A robot's turret may turn 170° each way. Past that, a lug under it must hit a fixed block on the rear of the base; this is the block. Datum: the floor of a machined pocket in the base, on its vertical centreline, at the height of the screws. The turning axis is vertical, 150 mm behind that floor.

- Pocket: 96.6 mm wide, 6 deep, lower corners of radius 4.5. It runs from 14 mm below the datum to the top of its cast-iron pad, 10 above, and is open there. Higher up, the base's wall lies 0.7 mm or more behind the pocket floor.
- Four M8 threads at 21 and 39 mm to each side.
- Lug: 25 mm wide. It passes 2.5 to 16 mm in front of the pocket floor, and its lower edge is 14 mm above the datum.
- The turret's underside is 28 mm above the datum.
- Contact must come after 170° but before 173°.
- Load: 1000 Nm about the axis, either way.
- Workshop air with spatter. 600 a year.

The lug's inner edge meets the block first, about 152 mm from the axis, so 1000 Nm becomes 6.6 kN sideways. I don't want the screws to take that in shear. The foot is 96 mm long and fits the pocket with 0.3 mm at each end, so its end face bears on the iron: 6.6 kN over 6 × 20 mm is 55 MPa.

A head 22 mm wide rises from the middle of the foot to 25 mm, which leaves 3 mm under the turret. That width gives contact at 171°. The head is 25 mm deep. With the force about 9.5 mm above the foot, bending is 63 Nm / 2020 mm³ = 31 MPa, low for C45.

The section suits 35 × 25 bright bar, sawn to length. Milling takes the two wings down to a foot 9 mm thick and 20 high, with room for the M8 heads beside the head. It is painted.

The model, in CadQuery:

```python
"""Stop block. The origin is the datum; x runs along the foot, y up, and z out from the pocket floor."""

import cadquery as cq

STOP_THICKNESS = 25
STOP_HEAD = (11, 25)
STOP_FOOT = (48, 10)
STOP_FOOT_THICKNESS = 9
STOP_SCREWS = [(x, 0) for x in (-39, -21, 21, 39)]

STOP_WING = STOP_FOOT[0] - STOP_HEAD[0]
STOP_WING_SPACING = STOP_FOOT[0] + STOP_HEAD[0]


def stop_blank():
    return (
        cq.Workplane("XY", origin=(0, -STOP_FOOT[1], 0))
        .box(2 * STOP_FOOT[0], STOP_FOOT[1] + STOP_HEAD[1], STOP_THICKNESS, centered=(True, False, False))
        .edges("|X")
        .fillet(1)
    )


shoulders = (
    cq.Workplane("XZ", origin=(0, STOP_FOOT[1], 0))
    .rarray(STOP_WING_SPACING, 1, 2, 1)
    .rect(STOP_WING, 4 * STOP_THICKNESS)
    .extrude(-(STOP_HEAD[1] - STOP_FOOT[1]))
)

feet = (
    cq.Workplane("XY", origin=(0, 0, STOP_FOOT_THICKNESS))
    .rarray(STOP_WING_SPACING, 1, 2, 1)
    .rect(STOP_WING, 4 * STOP_HEAD[1])
    .extrude(STOP_THICKNESS - STOP_FOOT_THICKNESS)
)

# screw holes
screw_holes = cq.Workplane("XY").pushPoints(STOP_SCREWS).circle(9 / 2).extrude(STOP_FOOT_THICKNESS)

result = stop_blank().cut(shoulders).cut(feet).cut(screw_holes)
```
